This lid closes a robot cleaner's dust bin, is lifted with the bin by two fingers, and must make a dock's suction draw from the bin's floor. From the floor under the robot's middle, x right, y forward and z up, the bin's rim at z 81 spans x ±50.2 and y -85 to 2.5 with 1.8 mm walls, under a 1.5 mm foam seal; its sides have catches facing down at z 66, y -41.3, reaching x ±51.2, the dock's port is in the left wall at y -66, z 60, 16 wide and 20 high, a partition at x -28.8 ends at y -65.5, a filter to the right of it, y -76 to -68, stands up to z 82 and must be closed over, and the bin's floor is at z 24.4. Above is a cover at z 85, and around the rim 1.6 mm is free, 4 at the catches. With the inlet blocked, 23 kPa pulls the lid in; owners should see the dust, and 200,000 are needed a year.

To show the dust, the lid is moulded in clear ABS. A 2 mm plate at z 82 closes over the filter and presses the foam from 1.5 to 1 mm on the rim, and a skirt inside the walls centres it.

Suction pulls the lid onto its seal, so the latches only hold it in the hand. Each hooks about 0.6 mm under its catch. Windows in the plate let the mould form the hooks without slides. With the arm's own draft, its inner face would lean 0.17 mm into the way of the core that draws up through the window. So over the window's width that face leans the other way, from x ±51.7 at the hook to ±51.9 at the plate, which leaves the arm 1.1 mm thick there.

An L-shaped baffle hangs down to z 38 and walls off the corner with the dock's port. Nearly all the air enters it through the 13.6 mm above the floor, where the dust lies.

Two finger wells, 14 × 20 mm and 9.2 deep, leave a 20 mm bridge to pinch, since nothing may stand above z 85.

A blocked inlet loads the lid with about 200 N. A plain plate would see some 14 MPa. Wells, baffle and the filter, on which a sagging plate bears, change that, so sag and stress at the wells and the load on the filter need a test.

CAD program (build123d, mm):

```python
"""Bin lid. Its baffle makes a riser of the bin's rear left corner, so that the dock sucks from the floor."""

from math import acos, atan2, cos, degrees, hypot, radians, sin
from build123d import *

DRAFT = 0.6
THIN = 2  # wall of small cases and ducts
PLAY = 0.15  # running fit in plastic, on the diameter
FLOOR_TOP = 22.4
BIN, BIN_TOP, BIN_WALL = (-50.2, 50.2, -85, 2.5), 81, 1.8  # at its rim; it holds 0.27 l ahead of the filter
BIN_FRONT, NOSE_Z, WEDGE = -31, 56, 3.5  # its nose lies over the brush; rear and left walls are wedges that close on their gaskets
BIN_LID_Z = 82
BIN_LATCH_X, BIN_LATCH_Y, BIN_LATCH_Z, BIN_LATCH_W = BIN[1] + 1.3, (BIN[2] + BIN[3]) / 2, 66, 14
FILTER_Y, PARTITION_X, BAFFLE_Z = (-76.5, -67.5), -28.8, 38
DUST_Y = -66
DUST_BORE = (16, 20)


def polar(r, az, at=(0, 0)):
    return at[0] + r * cos(radians(az)), at[1] + r * sin(radians(az))


def outline(points, r=0):
    if sum(a[0] * b[1] - a[1] * b[0] for a, b in zip(points, [*points[1:], points[0]])) < 0:
        points = points[::-1]
    face = Face(Wire.make_polygon(points))
    return face.fillet_2d(r, face.vertices()) if r else face


def oblong(x0, x1, y0, y1, r=0, grow=0):
    (x0, x1), (y0, y1) = sorted((x0, x1)), sorted((y0, y1))
    return outline([(x0 - grow, y0 - grow), (x1 + grow, y0 - grow), (x1 + grow, y1 + grow), (x0 - grow, y1 + grow)], r)


def arc(r, a0, a1, at=(0, 0)):
    return Edge.make_three_point_arc(*(polar(r, a, at) for a in (a0, (a0 + a1) / 2, a1)))


def hull(*circles):
    """The outline round circles (centre, radius), given anticlockwise."""
    pairs = list(zip(circles, [*circles[1:], circles[0]]))
    ways = [degrees(atan2(q[1] - p[1], q[0] - p[0]) - acos((a - b) / hypot(q[0] - p[0], q[1] - p[1]))) for (p, a), (q, b) in pairs]
    edges = []
    for k, ((p, a), (q, b)) in enumerate(pairs):
        edges += [arc(a, ways[k] - (ways[k] - ways[k - 1]) % 360, ways[k], p), Edge.make_line(polar(a, ways[k], p), polar(b, ways[k], q))]
    return Face(Wire(edges))


def stadium(w, h, at=(0, 0)):
    r = min(w, h) / 2
    return hull(((at[0] - w / 2 + r, at[1] - h / 2 + r), r), ((at[0] + w / 2 - r, at[1] + h / 2 - r), r))


def listed(shapes):
    return [f for s in (shapes if isinstance(shapes, list) else [shapes]) for f in s.faces()]


def prisms(outlines, z0, z1, draft=DRAFT, on=Plane.XY):
    """Solids that have their outlines at z0 and draw in toward z1."""
    way, solids = 1 if z1 > z0 else -1, []
    for face in listed(outlines):
        solid = Solid.extrude(face.moved(Pos(0, 0, z0)), (0, 0, z1 - z0))
        if draft:
            solid = solid.draft([f for f in solid.faces() if f.bounding_box().size.Z > 0.01], Plane(origin=(0, 0, z0), z_dir=(0, 0, way)), draft)
        solids.append(solid.moved(on.location))
    return solids


def pad(outlines, z0, z1, draft=DRAFT, on=Plane.XY, mode=Mode.ADD):
    add(prisms(outlines, z0, z1, draft, on), mode=mode)


def pocket(outlines, z0, z1, draft=DRAFT, on=Plane.XY):
    """A pocket with its mouth at z0."""
    add(prisms(outlines, z0, z1, draft, on), mode=Mode.SUBTRACT)


def bin_mouth(grow=0):
    return oblong(*BIN, 3.6 + grow, grow)


def bin_body(inset=0, low=FLOOR_TOP, nose=NOSE_Z):
    """The deep part and the nose, inset from the outside."""
    blocks = []
    for rear, front, z in ((BIN[2], BIN_FRONT, low), (BIN_FRONT - 15, BIN[3], nose)):
        block = prisms(oblong(BIN[0], BIN[1], rear, front, 0, -inset), BIN_TOP, z, 0)[0]
        for axis, end, angle in ((Axis.X, 0, WEDGE), (Axis.Y, 0, WEDGE), (Axis.X, -1, DRAFT), (Axis.Y, -1, DRAFT)):
            block = block.draft([block.faces().sort_by(axis)[end]], Plane(origin=(0, 0, BIN_TOP), z_dir=(0, 0, -1)), angle)
        blocks.append(block.fillet(3.6 - inset, [e for e in block.edges() if e.bounding_box().size.Z > 1]))
    return (blocks[0] + blocks[1]).solid()


def bin_room(inset=0):
    return bin_body(BIN_WALL + inset, FLOOR_TOP + THIN, NOSE_Z + THIN)


top, skirt, half = BIN_LID_Z + THIN, BIN_TOP - 3, BIN_LATCH_W / 2
grips = [(x, BIN_LATCH_Y) for x in (17, -17)]
baffle_y = DUST_Y + DUST_BORE[0] / 2 + THIN
baffle = oblong(BIN[0], PARTITION_X + 1.1, baffle_y - 1.1, baffle_y + 1.1) + oblong(PARTITION_X - 1.1, PARTITION_X + 1.1, FILTER_Y[1] + THIN, baffle_y)
with BuildPart() as lid:
    pad(bin_mouth(0.8), BIN_LID_Z, top, 0)
    pad([bin_mouth(-BIN_WALL - 2 * PLAY) - oblong(*BIN, 0.5, -3.8), oblong(PARTITION_X - 0.7, PARTITION_X + 0.7, BIN[2] + 3, baffle_y), oblong(BIN[0] + 3, PARTITION_X, baffle_y - 0.7, baffle_y + 0.7)], BIN_LID_Z, skirt)
    add(prisms(baffle, BIN_LID_Z, BAFFLE_Z)[0] & bin_room(0.4).moved(Pos(0, 0, BIN_LID_Z - BIN_TOP)))
    for way in (1, -1):
        foot, tip, catch = way * BIN_LATCH_X, way * (BIN_LATCH_X - 0.9), BIN_LATCH_Z - 0.1
        pad(oblong(way * BIN[1], foot + way * 1.5, BIN_LATCH_Y - half, BIN_LATCH_Y + half), BIN_LID_Z, top, 0)
        pad(oblong(foot, foot + way * 1.5, BIN_LATCH_Y - half, BIN_LATCH_Y + half), BIN_LID_Z, catch - 2.6)
        pad(outline([(tip, catch), (foot + way * 0.8, catch), (foot + way * 0.8, catch - 2.6), (foot + way * 0.3, catch - 2.6), (tip, catch - 0.5)]), -BIN_LATCH_Y - 3, -BIN_LATCH_Y + 3, 0, Plane.XZ)
        pocket(oblong(foot + way * 0.4, foot - way * 1.2, BIN_LATCH_Y - 3.4, BIN_LATCH_Y + 3.4), top, catch)  # the way of the core that forms the hook's top
    pad([stadium(17.6, 23.6, at) for at in grips], BIN_LID_Z, top - 11)
    pocket([stadium(14, 20, at) for at in grips], top, top - 9.2)  # finger holds

result = lid.part
```
